An upright radio aerial on an outdoor robot needs a firm seat inside the plastic shell. With the datum on the aerial's axis at its seat, the aerial's N-type socket needs a 16.2 mm hole in a wall about 3 mm thick, and the supporting frame is an upright aluminium face 67 mm inboard and 26 mm wide, which runs down from the seat and can take M5 inserts. The shell leaves 22 mm outboard of the axis and 15 mm above the seat. Someone may pull the tip, 633 mm above the seat, with 20 N in any direction; it is damp inside, and 400 are needed a year.

The long aerial turns a small pull into a large moment: 20 N × 633 mm = 12.7 N m. That decides the material.

An angle bent from 3 mm sheet, 48 mm wide, is the simplest seat. Its weakest section is the upright leg at the upper screw hole. There, 20 N × 653 mm over (48 - 5.5) × 3² / 6 mm³ gives 205 MPa. Soft aluminium sheet yields at about 195 MPa and would stay bent. S355 steel holds with a margin of 1.7, and zinc plating protects it in the damp.

The table reaches 16 mm beyond the aerial's axis, which supports the socket's nut and stays clear of the shell. The leg runs 54 mm down the frame and has two M5 holes, 20 and 44 mm below the seat, so the bracket cannot turn about one screw. The inside bend radius is 4 mm.

The part in CadQuery (millimetres):

```python
"""Aerial bracket."""

import cadquery as cq

CLEAR = {2.5: 2.9, 3: 3.4, 4: 4.5, 5: 5.5, 6: 6.6, 8: 9, 10: 11}
CHASSIS_Y = 180
BRIDGE_T = 3
AERIAL_BRACKET_W = 48
AERIAL_Y = 250
N_HOLE = 16.2  # N-type bulkhead socket
BEND_R = 4  # inside the bend

INNER_Y = CHASSIS_Y + 2 * BRIDGE_T - AERIAL_Y
OUTER_Y = INNER_Y - BRIDGE_T
AERIAL_SCREWS = [(0, z) for z in (-20, -44)]

bracket = (
    cq.Workplane("YZ")
    .polyline([(OUTER_Y, -54), (INNER_Y, -54), (INNER_Y, -BRIDGE_T), (16, -BRIDGE_T), (16, 0), (OUTER_Y, 0)])
    .close()
    .extrude(AERIAL_BRACKET_W / 2, both=True)
)
bracket = bracket.edges(cq.selectors.NearestToPointSelector((0, OUTER_Y, 0))).fillet(BEND_R + BRIDGE_T)
bracket = bracket.edges(cq.selectors.NearestToPointSelector((0, INNER_Y, -BRIDGE_T))).fillet(BEND_R)

screw_holes = (
    cq.Workplane("XZ", origin=(0, INNER_Y, 0))
    .pushPoints(AERIAL_SCREWS)
    .circle(CLEAR[5] / 2)
    .extrude(BRIDGE_T)
)
socket_hole = cq.Workplane("XY").circle(N_HOLE / 2).extrude(-BRIDGE_T)

result = bracket.cut(screw_holes).cut(socket_hole)
```
